- Frames the oil-level glass on a vane pump and shows the least and the most oil.
- Datum: centre of the glass, y up.
- Glass: 62 tall, 13 wide, 3 thick, with round ends, level with the face of its boss. A rubber cord behind it is squeezed 0.35 and pushes it outward; this part has to hold it in.
- View behind the glass: 55 x 6.
- Boss: its face is 86.1 x 20.1 with round ends; M4 threads at y ±36.5.
- Oil levels to mark: y 0 and y 24.
- Warm oil at 70 °C, drips, some vibration.
- Quantity: 1,500 a year.

The glass needs even pressure along its whole edge from only two screws 73 apart, so the frame must be stiff. It is a flat plate of 4 mm S235, laser cut, tumbled and powder coated against oil and rust. Nothing needs bending or machining.

The outline, 86 x 20 with round ends, follows the face of the boss.

The window is 56 x 7. That is a little larger than the view behind it, and still laps 3 over the glass all round, or 1.5 at the level notches.

The two levels are notches cut into both sides of the window, 2 high and 10 across in all. They come from the same laser cut, can't wear off like print, and leave 5 mm of steel beside them. Screw holes are 4.5.

CAD program (CadQuery, mm):

```python
"""Sight bezel."""

import cadquery as cq

CLEAR = {3: 3.4, 4: 4.5, 5: 5.5, 6: 6.6}
SIGHT_L = 86
SIGHT_W = 20
SIGHT_SPAN = 49
BEZEL_T = 4
SIGHT_SCREWS = [(0, y) for y in (-36.5, 36.5)]
OIL_MARKS = (0, 24)


def sight_slot(width):
    return (
        cq.Workplane("XY")
        .slot2D(SIGHT_SPAN + width, width, 90)
        .extrude(BEZEL_T)
    )


bezel = (
    cq.Workplane("XY")
    .slot2D(SIGHT_L, SIGHT_W, 90)
    .extrude(BEZEL_T)
    .cut(sight_slot(7))
    .pushPoints([(0, y) for y in OIL_MARKS])
    .slot2D(10, 2)
    .cutBlind(BEZEL_T)
    .pushPoints(SIGHT_SCREWS)
    .circle(CLEAR[4] / 2)
    .cutBlind(BEZEL_T)
)

result = bezel
```
